- Rock tipped into a jaw crusher strikes the moving jaw on the front of its bearing barrel. This part takes the wear there and must be renewable without welding.
- Seat: a flat on the jaw, 285 mm high. Measure down from its upper edge and sideways from mid-width.
- Above the seat a brow stands 48 mm proud; below it lies the wedge of the crushing plate.
- The jaw has two through holes for M24, 235 mm down and 292 mm to each side, reached from its back.
- The chamber's sides are 1,200 mm apart.
- Lumps up to 650 mm, of rock up to 250 MPa, slide and fall against the face. No crushing force acts here.
- The site has hand tools and a light hoist.
- Yearly need: 20.

A bolt head in the face would be the first thing the rock wears away. I keep bolt heads out of the face and hold the shield from behind: two T-slots in its back take M24 bolts with 44 mm square heads, tightened from the jaw's rear.

Each slot has a 28 mm throat and a 46 mm room, so the head cannot turn. The slots run the full height, so the cutter passes straight through and the heads slide in from an edge. They are 33 mm deep in a 50.8 mm plate, which leaves 17.8 mm of steel over them to wear.

The material is 450 HB wear plate, milled to 282 x 1,190 mm. That gives 3 mm of play in the seat's height and 5 mm to each chamber side. The face stands 2.8 mm proud of the brow.

At about 128 kg it needs the hoist, which must hold it until the nuts are tight. Eye bolts in the upper edge can't do that: the brow leaves at most 3 mm over that edge, so they must come out about 40 mm short of the seat, and the shield can then slide down past the bolt heads. I therefore put the two lifting holes into the face, 450 mm to each side and 50 mm down, tapped M16 right through for swivel lifting eyes. Once the nuts are tight, M16x30 set screws take the eyes' place. Turned in until they touch the jaw, they lie 20.8 mm below the face, deeper than the 17.8 mm that may wear away, and keep the threads for lifting the worn shield off.

The part in CadQuery (millimetres):

```python
"""Barrel shield, lying on its back: x runs down from its upper edge, y sideways from mid-width, z from its back to its face."""

import cadquery as cq

FLANGE_T = 50.8
SHIELD_H = 282
SHIELD_BOLT_YS = (-292, 292)
SHIELD_EYE_X, SHIELD_EYE_YS = 50, (-450, 450)
TEE_SLOT = (28, 46, 14, 19)  # throat, room, lip, room_h
PLATE_W = 1190


def tee_slot(y):
    """The section of a T-slot for an M24 square head, open at z = 0."""
    throat, room, lip, room_h = TEE_SLOT
    half = [(throat / 2, -lip), (throat / 2, lip), (room / 2, lip), (room / 2, lip + room_h)]
    return [(y + u, v) for u, v in half] + [(y - u, v) for u, v in half[::-1]]


SHIELD_EYES = [(SHIELD_EYE_X, y) for y in SHIELD_EYE_YS]

shield = cq.Workplane("XY").box(SHIELD_H, PLATE_W, FLANGE_T, centered=(False, True, False))
for y in SHIELD_BOLT_YS:  # in its back
    shield = shield.cut(cq.Workplane("YZ").polyline(tee_slot(y)).close().extrude(SHIELD_H))
shield = shield.cut(
    cq.Workplane("XY").pushPoints(SHIELD_EYES).circle(16 / 2).extrude(FLANGE_T)  # M16 right through, for swivel lifting eyes on the face
)

result = shield
```
